- Hangs a wheel's gearmotor from a cart's frame. 2,000 a year, alike at all four corners.
- Datum: the wheel axle; x forward, y up.
- The frame rail's underside is at y = 99. A cross plate, x = 69 to 74, meets the inner face from y = 6.5 up to the rail.
- The gearmotor bolts to the outer face with four M6, on 14.5 mm bosses, at (2.8, -53.9), (31.7, -43.7), (45.8, 28.6) and (22.8, 48.9).
- Its motor passes inward beside the leg: radius 56.8 about (-41.2, 8.0), lugs included.
- Wheel load: 400 N upward, 67 mm outboard of the outer face, and 230 N sideways at the floor, y = -100.
- Nothing may hang below y = -70.
- Wet yards and stones.

The wheel tries to bend the leg sideways. About the rail the moment is 230 N x 199 mm + 400 N x 69.5 mm = 74 N m. A plate 72 mm wide and 5 mm thick has a section modulus of 300 mm³, which gives 245 MPa even if the cross plate took nothing. S355 carries that; bumps on top need the cross plate's help.

A flat plate needs only laser cutting, and the one outline serves left and right.

The rear edge is cut to a 58.5 mm radius about the motor, 1.7 mm clear of its lugs, so the gearmotor goes in from outside. Below the axle the plate follows a 63 mm radius. That backs the bosses fully, leaves 5.7 mm of steel outside the 6.6 mm bolt holes and stays 7 mm above the lower limit. A 6 mm hole near the front edge takes the welding jig's rod.

The part in CadQuery (millimetres):

```python
"""Leg. About the axle: x forward, y up."""

import math
import cadquery as cq

PLATE = 5  # thickness of the leg, and of the cross plate
CLEAR = {3: 3.4, 4: 4.5, 6: 6.6}
TYRE_D = 200
AXLE_Z = TYRE_D / 2
FRAME_Z = 199
PORTAL_AHEAD = 74
LEG_W, LEG_TOE, LEG_STEP, LEG_R, LEG_HEEL, LEG_RELIEF = 72, -13, 61, 63, -16, 58.5
LEG_JIG_HOLE, LEG_JIG_AT = 6, (64, -1)
MODULE = 0.8
PINION_TEETH = 13
GEAR_TEETH = 92
OFFSET = MODULE * (PINION_TEETH + GEAR_TEETH) / 2
MOTOR_RISE = 11
MOUNT_CIRCLE = 108
MOUNT_ANGLES = (104, 137, -137, -104)


def polar(r, angle, about=(0, 0)):
    return (about[0] + r * math.cos(math.radians(angle)), about[1] + r * math.sin(math.radians(angle)))


top, turn = FRAME_Z - AXLE_Z, 180 - MOTOR_RISE

heel = cq.Workplane("XY", origin=(LEG_HEEL, -LEG_R, 0)).box(LEG_STEP - LEG_HEEL, LEG_R, PLATE, centered=False)
upright = (
    cq.Workplane("XY", origin=(PORTAL_AHEAD - LEG_W, LEG_TOE, 0))
    .box(LEG_W, top - LEG_TOE, PLATE, centered=False)
    .faces(">X").edges("<Y").fillet(2)
)
relief = cq.Workplane("XY").moveTo(*polar(OFFSET, turn)).circle(LEG_RELIEF).extrude(PLATE)

leg = (
    cq.Workplane("XY")
    .circle(LEG_R)
    .extrude(PLATE)
    .intersect(heel)
    .union(upright)
    .cut(relief)  # clears the motor
    .faces("<X").edges("|Z").fillet(PLATE)
    .faces(">Z").workplane(origin=(0, 0, 0))
    .pushPoints([polar(MOUNT_CIRCLE / 2, a + turn) for a in MOUNT_ANGLES])
    .hole(CLEAR[6])
    .pushPoints([LEG_JIG_AT])
    .hole(LEG_JIG_HOLE)  # takes the welding jig's rod
)

result = leg
```
